This pinion drives the output gear of a steering servo and bears the highest tooth load in it: 0.49 N m at stall, in both directions, with shocks from the wheels. The output gear is hardened steel, 32 teeth of module 0.5, 20 degrees, shifted inward by 0.3 of a module, 11 mm away. The pinion runs greased on a fixed hardened 2.0 mm pin at up to 335 rpm. Heights are from the end of the gear below it on that pin: the output gear's teeth reach from 0 to 3.7, a hardened steel wheel 2.1 thick that must turn with the pinion sits from 4.1 to 6.2, and a brass thrust face lies at 6.5. The shop can't grind bores under 3 mm. One goes in each of 20,000 servos a year.

The centre distance gives 12 teeth. An outward shift of 0.3 matches the mating gear and just removes the undercut that 12 teeth would have.

At stall the mesh passes 147 N to the output. That is about 270 MPa at the root and 1,450 MPa on the flanks, so the pinion is 42CrMo4, hobbed and then hardened. The tips measure 7.3 mm, and 1.5 mm of steel remains between root and bore.

The pinion is 6.25 mm long, which leaves 0.25 mm of end float. Over 2.2 mm at one end its teeth are turned down to 6.4 mm. This stub keys into a toothed hole in the wheel, and the full teeth behind it form the shoulder that the wheel seats on. A 0.3 mm chamfer starts the stub.

The bore is reamed to 2.02 mm before hardening and stays so, which adds a little play at the output. Both ends have 0.15 mm chamfers for the pin.

CAD program (CadQuery, mm):

```python
"""Third pinion, drawn upside down: z = 0 is the stub's end, which stands uppermost on the pin, so the brief's heights run the other way."""

import math
import cadquery as cq

STAGES = [
    (0.3, 9, 48, 0.35, (0.0, 0.06)),
    (0.3, 12, 52, 0.3, (0.02, 0.02)),
    (0.4, 12, 36, 0.4, (0.015, 0.015)),
    (0.5, 12, 32, 0.3, (0.01, 0.01)),
]
PRESSURE_ANGLE = 20
PINIONS = [(m, teeth, shift, thin) for m, teeth, _, shift, (thin, _) in STAGES]
PIN_D = 2.0
RUNNING_PLAY = 0.02  # the hardened pinions' bores, too small to grind, stay as reamed
PINION_L = {1: 3.35, 2: 5.15, 3: 6.25}  # the third leaves 0.25 of end float between the gear below it and the thrust face
STUB_L = {1: 1.0, 2: 2.3, 3: 2.2}  # the end where a pinion's teeth are turned down to key into its wheel
STUB_D = {1: 3.9, 2: 5.2, 3: 6.4}
KEY_LEAD = {1: 0.2, 2: 0.3, 3: 0.3}  # chamfer on the stub and in the wheel's hole
BORE_LEAD = 0.15


def polar(r, angle):
    return r * math.cos(angle), r * math.sin(angle)


def tip_d(gear):
    m, teeth, shift, _ = gear
    return m * (teeth + 2 + 2 * shift)


def flank(gear):
    """One involute flank from the root fillet to the tip: radius, and angle from the tooth's middle."""
    m, teeth, shift, thin = gear
    alpha = math.radians(PRESSURE_ANGLE)
    base = m * teeth / 2 * math.cos(alpha)
    low, high = (tip_d(gear) - 4.1 * m) / 2, tip_d(gear) / 2
    involute = lambda a: math.tan(a) - a
    half = (m * (math.pi / 2 + 2 * shift * math.tan(alpha)) - thin) / (m * teeth) + involute(alpha)
    return [(r, half - involute(math.acos(min(base / r, 1)))) for r in (low + (high - low) * k / 4 for k in range(5))]


def toothed(gear):
    """A gear's outline, with a tooth on +X and rounded roots."""
    side, pitch, root = flank(gear), 2 * math.pi / gear[1], tip_d(gear) / 2 - 2.25 * gear[0]
    (low, foot), (high, land) = side[0], side[-1]
    outline = cq.Workplane("XY").moveTo(*polar(low, -foot))
    for k in range(gear[1]):
        a = k * pitch
        outline = (
            outline.spline([polar(r, a - t) for r, t in side[1:]], includeCurrent=True)
            .threePointArc(polar(high, a), polar(high, a + land))
            .spline([polar(r, a + t) for r, t in side[-2::-1]], includeCurrent=True)
            .threePointArc(polar(root, a + pitch / 2), polar(low, a + pitch - foot))
        )
    return outline.close()


n = 3

stub, outside, bore = STUB_D[n] / 2, tip_d(PINIONS[n]), (PIN_D + RUNNING_PLAY) / 2

# the turned blank: stub, shoulder and bore, with their leads
blank = (
    cq.Workplane("XZ")
    .polyline([
        (bore + BORE_LEAD, 0),
        (stub - KEY_LEAD[n], 0),
        (stub, KEY_LEAD[n]),
        (stub, STUB_L[n]),
        (outside, STUB_L[n]),
        (outside, PINION_L[n]),
        (bore + BORE_LEAD, PINION_L[n]),
        (bore, PINION_L[n] - BORE_LEAD),
        (bore, BORE_LEAD),
    ])
    .close()
    .revolve(360, (0, 0, 0), (0, 1, 0))
)

result = toothed(PINIONS[n]).extrude(PINION_L[n]).intersect(blank)
```
